This part carries a spinning robot's electrics at its wing root. Coordinates (x,y,z) in mm from the cage's axis: x to trailing edge, y along the axis, z to the tip.

- Packs 44×12.5×17, centres (0,−1.35,−132.5), (0,12.35,−132.5), loaded from −x; 33 N toward −z.
- Cross-rod Ø1.5 along y, x 0, z −155.2.
- Spar, y −2 to −1: M2 at x,z (5.5,−115.5), (19,−115.5). Foam, y ±1, above z −112.
- Control board, back y −18.8: M2 at (−9.8,−130.2), (19.4,−130.2), (19.4,−144.8).
- Speed controller, back y −11.8: Ø2.2 holes, 16 square, about (5,−137.5).
- XT30 sockets, mouths (33,9.4,−118.5) facing −x, (49.3,9.4,−131.3) turned 55° toward −z; 20 N.
- Fuse Ø3.2×7.1, (48.8,8.4,−119.5), 22° slant.
- Balance plugs 8.2×7.7×4.1, backs (29,2.7,−127.6), (41.4,2.7,−127.6).
- Capacitor Ø6.3×11 along y, (5,−1.9,−145.5).
- Receiver 10×10 below (24,1,−142.2).
- Tie 2.5 wide, x 14.6.
- Five yearly.

So many neighbours in one place call for a single printed piece; at five a year PA12 powder needs no tooling. It prints with the wing's plane flat, so the packs pull along the layers.

The packs sit in two bays, 13.3 × 18.5 mm, with room to swell. A 1.2 mm web between them carries the floor. The packs' centres lie over the 6.5 mm strip on the −x side of its window, so that strip takes nearly all of the 33 N: on 7.8 mm² that is about 4 MPa, a tenth of what PA12 holds. Above the web a spine leads into a 2.6 mm tab, screwed to the spar. A keel grips the cross-rod over 24 mm.

A sprung tongue closes both bays with a 2.8 mm lip. Over its 19 mm length, pressing it down strains it by about 1.3 %.

Posts with trapped nuts carry the control board, and four pins the speed controller. Behind the bays a channel-shaped horn clips the balance plugs. Its gusset takes the power plugs' 20 N into the spine, and a well behind their sockets holds the fuse for potting.

The model, in CadQuery:

```python
"""Root holder. Battery bays, board posts, the wing's root tab, the plug block and the keel that sits on a rung."""

import math
import cadquery as cq

GLUE = 0.2  # every printed socket is drilled this much wider than its rod
LEAD_IN = 0.3
SOCKET_D = 4.4
RUNG_R, RUNG_ROD = 155.2, 1.5
WING_T = 2  # rigid closed-cell foam of about 150 kg/m3
WING_ROOT = -112
M2_CLEAR = 2.4
NUT_H = 1.6
TRAP_AF = 4.1
TRAP_MOUTH = 4.8
LONG_SCREW_L = 10
ROOT_SCREWS = [(5.5, -115.5), (19, -115.5)]
PACK_L = 44
PACK_H = 17
BATTERY_C, BATTERY_Y, BATTERY_S = 0, 5.5, -132.5
WALL, TAB_T, BAY_CORNER, BAY_LEAD_IN = 1.2, 2.6, 1.2, 0.4
BAY_W, BAY_H = 13.3, 18.5  # room for a swollen pack; the tie draws both on to the floor and the web
BAY_NEAR, BAY_FAR = (BATTERY_Y + way * (WALL / 2 + BAY_W) for way in (-1, 1))
BAY_MOUTH, BAY_END = (BATTERY_C + way * PACK_L / 2 for way in (-1, 1))
BAY_FLOOR = BATTERY_S - PACK_H / 2
BAY_ROOF = BAY_FLOOR + BAY_H
SLEEVE_FROM, SLEEVE_TO, FAR_BAND_L = -3, 12, 7
STOP_W, SHELF_TO = 7, 27  # the packs' end stop, and the floor's end over the receiver
TONGUE_ROOT_W, TONGUE_W, LIP_H, LIP_L, LIP_PLAY = 14, 9, 2.8, 4, 0.4
KEEL_L, KEEL_Y = 24, 4
POST_D, POST_TOP_D, POST_H = 7, 4.4, 9.2
TIE_C = 14.6
TIE_W = 2.5
BOARD_T = 1
BOARD_C, BOARD_S = 17, -137.5
BOARD_HOLES = [(-26.8, 7.3), (2.4, 7.3), (2.4, -7.3)]
CONTROL_Y = BAY_NEAR - WALL - POST_H
NUT_Y = CONTROL_Y - BOARD_T + LONG_SCREW_L - NUT_H - 0.4
POSTS = [(BOARD_C + x, BOARD_S + y) for x, y in BOARD_HOLES]
ESC_HOLES = 16
ESC_C = 5
PIN_D, PIN_SHOULDER_D, PIN_SHOULDER_H = 1.9, 4, 2.2
ESC_PINS = [(ESC_C + x * ESC_HOLES / 2, BOARD_S + y * ESC_HOLES / 2) for x in (-1, 1) for y in (-1, 1)]
XT_W = 10.2
XT_T = 5.2
XT_POLES = 5
XT_SOCKET_L = 9.5
XT_Y, XT_STANDS = 9.4, [(33, -118.5, 0), (49.3, -131.3, 55)]  # each mating face on chord and span, and its slant
XT_CUP_D = 2.4
BLOCK_WALL, BLOCK_L, BLOCK_PEAK, POCKET_L, POCKET_PLAY = 0.9, 7, 10.5, 3, 0.15
FUSE_D, FUSE_L, FUSE_AT, FUSE_SLANT = 3.2, 7.1, (48.8, 8.4, -119.5), 22
HORN_T, HORN_FLANGE, HORN_GUSSET = 1.8, 2.3, 8
CLIP_W, CLIP_SEAT_W, CLIP_SEAT_H, BARB = 5, 4, 1.6, 0.35  # the raised seat gives the fingers their length, and the plug's rim its room
CAP_D = 6.3
CAP_L = 11
CAP_AT = (ESC_C, BAY_NEAR + 1 + CAP_L / 2, BAY_FLOOR - WALL - CAP_D / 2 - 0.1)
XH_L = 7.7
XH_W = 8.2
XH_T = 4.1
XH_RIM = 0.8  # the grip round its wire end
XH_CS, XH_S = (29, 41.4), -127.6  # the balance plugs are parked in clips on the horn
HORN_FACE = BATTERY_Y + WALL / 2 - HORN_T
RECEIVER_W, RECEIVER_AT = 10, (24, 1, BAY_FLOOR - WALL)


def across(y):
    """The plane of the wing, at y; its normal points to the near side."""
    return cq.Workplane("XZ", origin=(0, y, 0))


def block(c, y, s):
    """A box between two values on each of the three axes."""
    centre = tuple(sum(span) / 2 for span in (c, y, s))
    return cq.Workplane("XY", origin=centre).box(*(abs(b - a) for a, b in (c, y, s)))


def nut_trap(seat, depth, straight):
    """A hexagon from the nut's seat toward +y, which widens to its mouth."""
    sections = []
    for rise, af in ((0, TRAP_AF), (straight, TRAP_AF), (depth, TRAP_MOUTH)):
        r = af / math.sqrt(3)
        corners = [(r * math.cos(math.radians(a)), r * math.sin(math.radians(a))) for a in range(0, 360, 60)]
        sections.append(cq.Sketch().polygon(corners + corners[:1]).moved(cq.Location((0, 0, -rise))))
    return cq.Workplane("XZ", origin=seat).placeSketch(*sections).loft(ruled=True)


XT_PLACES = [
    cq.Location((c, XT_Y, s)) * cq.Location((0, 0, 0), (0, 1, 0), -slant) * cq.Location((0, 0, 0), (0, 0, 1), 180)
    for c, s, slant in XT_STANDS
]  # x from socket to plug, z from minus to plus
FUSE = cq.Location(FUSE_AT) * cq.Location((0, 0, 0), (0, 1, 0), 90 - FUSE_SLANT)


def xt_outline(less):
    """The XT30's section: the minus side is round, so that it mates one way only."""
    return (
        cq.Sketch()
        .rect(XT_T - 2 * less, XT_W - 2 * less)
        .vertices("<Y")
        .fillet(2.4 - less)
        .reset()
        .vertices(">Y")
        .fillet(0.8 - less)
        .reset()
    )


def bay_section(way, flare=0):
    """A pack's way through the holder, on the near (-1) or far (1) side of the web; the flare widens it at the roof and the outer wall."""
    w, h = BAY_W + flare, BAY_H + flare
    section = cq.Sketch().rect(w, h).vertices().fillet(BAY_CORNER).reset()
    return section.moved(cq.Location((BATTERY_Y + way * (WALL + w) / 2, BAY_FLOOR + h / 2, 0)))


side, far, under, roof, end = BAY_NEAR - WALL, BAY_FAR + WALL, BAY_FLOOR - WALL, BAY_ROOF + WALL, BAY_END + WALL
web_near, web_far = BATTERY_Y - WALL / 2, BATTERY_Y + WALL / 2
tab, tab_from, tab_to = WING_T / 2, ROOT_SCREWS[0][0] - 3.3, end

# a closed band round each pack's middle, with its lead-in
holder = cq.Workplane("XY")
for way, edges, stop, corners in (
    (-1, (side, web_far), SLEEVE_TO, "|X and <Y and >Z"),
    (1, (web_near, far), SLEEVE_FROM + FAR_BAND_L, "|X and >Y"),
):
    band = block((SLEEVE_FROM, stop), edges, (under, roof)).edges(corners).fillet(2)
    start = cq.Workplane("YZ", origin=(SLEEVE_FROM, 0, 0))
    bay = start.placeSketch(bay_section(way)).extrude(stop - SLEEVE_FROM)
    lead_in = start.placeSketch(
        bay_section(way, BAY_LEAD_IN), bay_section(way).moved(cq.Location((0, 0, 2 * BAY_LEAD_IN)))
    ).loft()
    holder = holder.union(band).cut(bay).cut(lead_in)

# floor, which runs on as the receiver's shelf
shelf = RECEIVER_AT[1] - RECEIVER_W / 2
floor = (
    cq.Workplane("XY", origin=(0, 0, under))
    .polyline([
        (SLEEVE_FROM + FAR_BAND_L, BAY_FAR - 3), (SLEEVE_FROM + FAR_BAND_L, BAY_NEAR), (BAY_END, BAY_NEAR),
        (SHELF_TO, shelf), (SHELF_TO, web_far), (end, BATTERY_Y + STOP_W / 2), (SLEEVE_TO, BATTERY_Y + STOP_W),
    ])
    .close()
    .extrude(WALL)
)
holder = holder.union(floor)

# web between the packs, with a slot for the tie, and the stop at their ends
window_c = (SLEEVE_FROM + BAY_END) / 2
holder = (
    holder.union(block((SLEEVE_TO, end), (web_near, web_far), (BAY_FLOOR, BAY_ROOF)))
    .cut(block((TIE_C - TIE_W / 2 - 0.3, TIE_C + TIE_W / 2 + 0.3), (web_near, web_far), (BATTERY_S + PACK_H / 2, BAY_ROOF)))
    .cut(block((window_c - 6, window_c + 6), (web_near, web_far), (BATTERY_S - 4, BATTERY_S + 4)).edges("|Y").fillet(3))
    .union(block((BAY_END, end), (BATTERY_Y - STOP_W / 2, BATTERY_Y + STOP_W / 2), (under, BAY_ROOF - 2)))
)

# sprung tongue, whose lip closes both bays: the packs ride in over its ramp, and a finger presses it down
lip = BAY_MOUTH - LIP_PLAY
tongue = (
    cq.Workplane("XY", origin=(0, 0, under))
    .polyline([
        (c, BATTERY_Y + w / 2)
        for c, w in ((SLEEVE_FROM, TONGUE_ROOT_W), (lip, TONGUE_W), (lip, -TONGUE_W), (SLEEVE_FROM, -TONGUE_ROOT_W))
    ])
    .close()
    .extrude(WALL)
)
ramp = (
    across(BATTERY_Y)
    .polyline([(lip, under), (lip, BAY_FLOOR + LIP_H), (lip - 1, BAY_FLOOR + LIP_H), (lip - LIP_L, BAY_FLOOR), (lip - LIP_L, under)])
    .close()
    .extrude(TONGUE_W / 2, both=True)
)
holder = holder.union(tongue).union(ramp)

# the side that carries the boards, with a window behind the speed controller and a notch for the capacitor's leads
(left, high), (right, _), (_, low) = POSTS
pin_edge, sill = ESC_PINS[0][0] - PIN_SHOULDER_D / 2 - 0.2, ESC_PINS[0][1] - PIN_SHOULDER_D / 2 - 0.2
notch_w = CAP_D + 3
notch = block((ESC_C - notch_w / 2, ESC_C + notch_w / 2), (side, BAY_NEAR), (2 * sill - under, under)).edges("|Y").fillet(2)
board_side = (
    across(BAY_NEAR)
    .polyline([
        (left, high + 3), (left - 1, high - 2.5), (pin_edge, BAY_FLOOR), (pin_edge, sill),
        (right, sill), (right + 2.6, low), (right + 2.6, high), (right, high + 3),
    ])
    .close()
    .extrude(WALL)
    .cut(notch)
)
window = block((ESC_C - 4.5, ESC_C + 4.5), (side, BAY_NEAR), (BATTERY_S - 6, BATTERY_S + 4)).edges("|Y").fillet(3)
holder = holder.union(board_side).cut(window)

# the control board's posts, with nut traps, and the speed controller's pins
boss = BAY_NEAR - NUT_Y + 0.8
post = (
    cq.Workplane("YZ")
    .polyline([
        (0, 0), (0, POST_D / 2), (-boss, POST_D / 2), (-boss - 1.5, POST_TOP_D / 2),
        (-WALL - POST_H, POST_TOP_D / 2), (-WALL - POST_H, 0),
    ])
    .close()
    .revolve(360, (0, 0), (1, 0))
)
for c, s in POSTS:
    holder = (
        holder.union(post.translate((c, BAY_NEAR, s)))
        .cut(cq.Workplane("XZ", origin=(c, BAY_NEAR, s)).circle(M2_CLEAR / 2).extrude(WALL + POST_H))
        .cut(nut_trap((c, NUT_Y, s), BAY_NEAR - NUT_Y, NUT_H - LEAD_IN))
    )
pin_h = PIN_SHOULDER_H + BOARD_T + 0.5
pin = (
    cq.Workplane("XY")
    .polyline([
        (0, 0), (PIN_SHOULDER_D / 2, 0), (PIN_SHOULDER_D / 2, -PIN_SHOULDER_H), (PIN_D / 2, -PIN_SHOULDER_H),
        (PIN_D / 2, -pin_h), (PIN_D / 2 - 0.4, -pin_h - 0.6), (0, -pin_h - 0.6),
    ])
    .close()
    .revolve(360, (0, 0), (0, 1))
)
for c, s in ESC_PINS:
    holder = holder.union(pin.translate((c, side, s)))

# tab, on a spine over the web, with a pad that bears on the spar below the foam
spine = (
    cq.Workplane("YZ", origin=(tab_from, 0, 0))
    .polyline([(tab, BAY_ROOF), (web_far, BAY_ROOF), (web_far, roof), (tab + TAB_T, roof + 2.5), (tab, roof + 2.5)])
    .close()
    .extrude(tab_to - tab_from)
)
plate = block((tab_from, tab_to), (tab, tab + TAB_T), (roof, WING_ROOT + 1)).edges("|Y and >Z").fillet(1.2)
holder = (
    holder.union(spine)
    .union(plate)
    .union(block((tab_from, tab_to), (-tab, tab), (roof, WING_ROOT - 0.3)))
    .cut(across(0).pushPoints(ROOT_SCREWS).circle(M2_CLEAR / 2).extrude(tab + TAB_T, both=True))
)

# horn: a channel, in which two sprung fingers hold each balance plug on its seat; their barbs slope both ways, so that it pulls out
channel, tip = XH_L / 2 + POCKET_PLAY, XH_CS[-1] + XH_W / 2 + XH_RIM + 1.2
holder = (
    holder.union(block((end, tip), (HORN_FACE - HORN_FLANGE, web_far), (XH_S - channel - BLOCK_WALL, XH_S + channel + BLOCK_WALL)))
    .cut(block((end, tip), (HORN_FACE - HORN_FLANGE, HORN_FACE), (XH_S - channel, XH_S + channel)))
    .union(across(HORN_FACE).pushPoints([(c, XH_S) for c in XH_CS]).rect(CLIP_SEAT_W, CLIP_SEAT_W).extrude(CLIP_SEAT_H))
)
catch = CLIP_SEAT_H + XH_T + 0.15
finger = [(0.05, 0), (0.05, catch), (-BARB, catch + 0.4), (0.05, catch + 1.3), (0.85, catch + 1.3), (0.85, 0)]
for c in XH_CS:
    for way in (-1, 1):
        holder = holder.union(
            cq.Workplane("XY", origin=(0, 0, XH_S))
            .polyline([(c + way * (XH_W / 2 + x), HORN_FACE - y) for x, y in finger])
            .close()
            .extrude(CLIP_W / 2, both=True)
        )

# gusset, which leads the push and pull of the power plugs from the horn's upper flange into the spine
flange = XH_S + channel + BLOCK_WALL
holder = holder.union(
    across(web_far)
    .polyline([(BAY_END, XH_S), (end, XH_S), (end, flange), (end + HORN_GUSSET, flange), (end, roof), (BAY_END, roof)])
    .close()
    .extrude(HORN_T + HORN_FLANGE)
)

# plug block: a seat for each socket's tail, and behind them a well for cups and fuse, open to the far side and potted
upper, lower = XT_PLACES
mouth, half, thick = POCKET_L - XT_SOCKET_L, XT_W / 2 + POCKET_PLAY + BLOCK_WALL, XT_T / 2 + POCKET_PLAY + BLOCK_WALL
well = XT_POLES / 2 + XT_CUP_D / 2 + 0.3


def corner(place, deep, z):
    return (place * cq.Location((mouth - deep, 0, z))).toTuple()[0][::2]


shoulders = [corner(lower, POCKET_L + 1, -half), corner(lower, BLOCK_L, -well - 0.5), corner(upper, BLOCK_PEAK, half)]
gusset = [corner(upper, 0, -half - 5), corner(lower, -9.5, half)]
plug_block = (
    across(XT_Y)
    .polyline([corner(upper, 0, half), *gusset, corner(lower, 0, half), corner(lower, 0, -half), *shoulders])
    .close()
    .extrude(thick, both=True)
    .edges("|Y")
    .filter(lambda e: any((e.Center() - cq.Vector(c, XT_Y, s)).Length < 0.01 for c, s in shoulders))
    .fillet(1.5)
)
holder = holder.union(plug_block)
pocket = (
    cq.Workplane("YZ", origin=(mouth, 0, 0))
    .placeSketch(xt_outline(-POCKET_PLAY))
    .extrude(-POCKET_L)
    .union(block((mouth - POCKET_L, mouth + 0.1), (0, thick), (-XT_W / 2 - POCKET_PLAY, XT_W / 2 + POCKET_PLAY)))  # open to the near side
)
for place in XT_PLACES:
    holder = holder.cut(cq.Workplane(obj=pocket.val().moved(place)))
holder = holder.cut(
    across(XT_Y - XT_CUP_D / 2 - 0.8)
    .polyline([
        corner(upper, POCKET_L, well), corner(upper, POCKET_L, -well), corner(upper, BLOCK_L, -well),
        corner(lower, POCKET_L, half - BLOCK_WALL), corner(lower, POCKET_L, -well),
        corner(lower, BLOCK_L - 0.9, -well), corner(upper, BLOCK_PEAK + 1, well),
    ])
    .close()
    .extrude(-XT_W)
)
holder = holder.cut(
    cq.Workplane(cq.Plane(FUSE))
    .center(0, thick)
    .slot2D(2 * thick + FUSE_D + 0.1, FUSE_D + 0.1, 90)
    .extrude(FUSE_L / 2 + 0.2, both=True)
)

# cradle for the capacitor
holder = holder.union(block((-2.5, 2.5), (-3.5, 3.5), (CAP_D / 2 - 1, CAP_D / 2 + 0.2)).translate(CAP_AT)).cut(
    cq.Workplane("XZ", origin=CAP_AT).circle(CAP_D / 2 + 0.05).extrude((CAP_L + 1) / 2, both=True)
)

# keel on the bottom rung
keel = (
    cq.Workplane("YZ")
    .polyline([(KEEL_Y + 2 - KEEL_L / 2, -RUNG_R), (KEEL_Y + KEEL_L / 2 - 2, -RUNG_R), (far - 2, under), (BAY_NEAR, under)])
    .close()
    .pushPoints([(KEEL_Y + 0.8 + way * 5.8, under - 6) for way in (-1, 1)])
    .circle(3.3)
    .extrude(WALL / 2, both=True)
)
brace = (
    across(BATTERY_Y)
    .polyline([(-1, -RUNG_R), (1.5, -RUNG_R), (SLEEVE_TO - 2, under), (SLEEVE_FROM, under)])
    .close()
    .extrude(WALL / 2, both=True)
)
socket = cq.Workplane("XZ", origin=(0, KEEL_Y, -RUNG_R)).circle(SOCKET_D / 2).extrude(KEEL_L / 2, both=True)
hole_r = (RUNG_ROD + GLUE) / 2
hole = (
    cq.Workplane("XY", origin=(0, KEEL_Y, -RUNG_R))
    .polyline([
        (0, -KEEL_L / 2), (hole_r + LEAD_IN, -KEEL_L / 2), (hole_r, LEAD_IN - KEEL_L / 2),
        (hole_r, KEEL_L / 2 - LEAD_IN), (hole_r + LEAD_IN, KEEL_L / 2), (0, KEEL_L / 2),
    ])
    .close()
    .revolve(360, (0, 0), (0, 1))
)
holder = holder.union(keel).union(brace).union(socket).cut(hole)

result = holder
```
